Design the hub that ties a tilting camera cradle to its shaft. The same piece serves on both sides: on one it is driven by a motor shaft, on the other it holds a plain pivot pin.

- Shafts: 8 mm. The motor's has a flat 3 mm from its axis; the pin is round.
- The hub sits on the outer face of a 3 mm sheet cheek that has two M3 threads, 10.5 mm either side of the axis.
- The flange of the pivot's bush stands 13 mm from the cheek.
- Nuts on the motor's side come within 15.8 mm of the axis.
- Torque is 3.5 N m, peak 5, both ways.
- The shaft must come out while the hub stays on the cheek.
- Outdoors, on a vibrating vehicle. Quantity: 60 a year.

A plain disc with a reamed 8 mm bore does the job. It is turned from 6061 bar and anodised, with a diameter of 30 mm to stay inside the nuts.

Its length is 12.8 mm. That gives the shaft a long seat and leaves 0.2 mm to the bush's flange, so the hub also limits the camera's side play.

Two M3 countersunk screws fix it to the cheek. Their heads must sink into the outer face, because nothing may stand out into that 0.2 mm. At 5 N m each carries 5 / (2 × 0.0105) = 240 N across.

One radial M4 thread at mid-length takes a set screw. It grips the motor shaft's flat or the round pin, and releasing it frees the shaft while the hub stays put. It lies at 90° to the two M3 screws, so the holes do not meet.

The part in OpenSCAD (millimetres):

```openscad
// Tilt hub.

$fn = 96;

CLEAR_3 = 3.4;
LEAD_IN = 0.5;
TILT_HUB_L = 12.8;
TILT_HUB_D = 30;
TILT_HUB_BORE = 8;
TILT_HUB_PCD = 21;
TILT_HUB_SCREWS = 2;
SCREW_MOUTH = 6.8;
CROSS_HOLE = 4;
eps = 0.01;

// The half section of a turned ring, with its corners chamfered.
module half_section(outside, inside, length, edge = LEAD_IN) {
    ro = outside / 2;
    ri = inside / 2;
    polygon([
        [ri + edge, 0], [ro - edge, 0],
        [ro, edge], [ro, length - edge],
        [ro - edge, length], [ri + edge, length],
        [ri, length - edge], [ri, edge]
    ]);
}

// A through hole from z = 0 down, with a 90 degree countersink.
module countersunk(d, depth, mouth) {
    sink = (mouth - d) / 2;
    translate([0, 0, -depth - eps])
        cylinder(d = d, h = depth + 2 * eps);
    translate([0, 0, -sink])
        cylinder(r1 = d / 2, r2 = mouth / 2 + eps, h = sink + eps);
}

difference() {
    rotate_extrude()
        half_section(TILT_HUB_D, TILT_HUB_BORE, TILT_HUB_L);

    for (k = [0 : TILT_HUB_SCREWS - 1])
        rotate([0, 0, 360 * k / TILT_HUB_SCREWS])
            translate([TILT_HUB_PCD / 2, 0, TILT_HUB_L])
                countersunk(CLEAR_3, TILT_HUB_L, SCREW_MOUTH);

    // Radial hole, from the +y side into the bore.
    translate([0, 0, TILT_HUB_L / 2])
        rotate([-90, 0, 0])
            cylinder(d = CROSS_HOLE, h = TILT_HUB_D / 2 + eps);
}
```
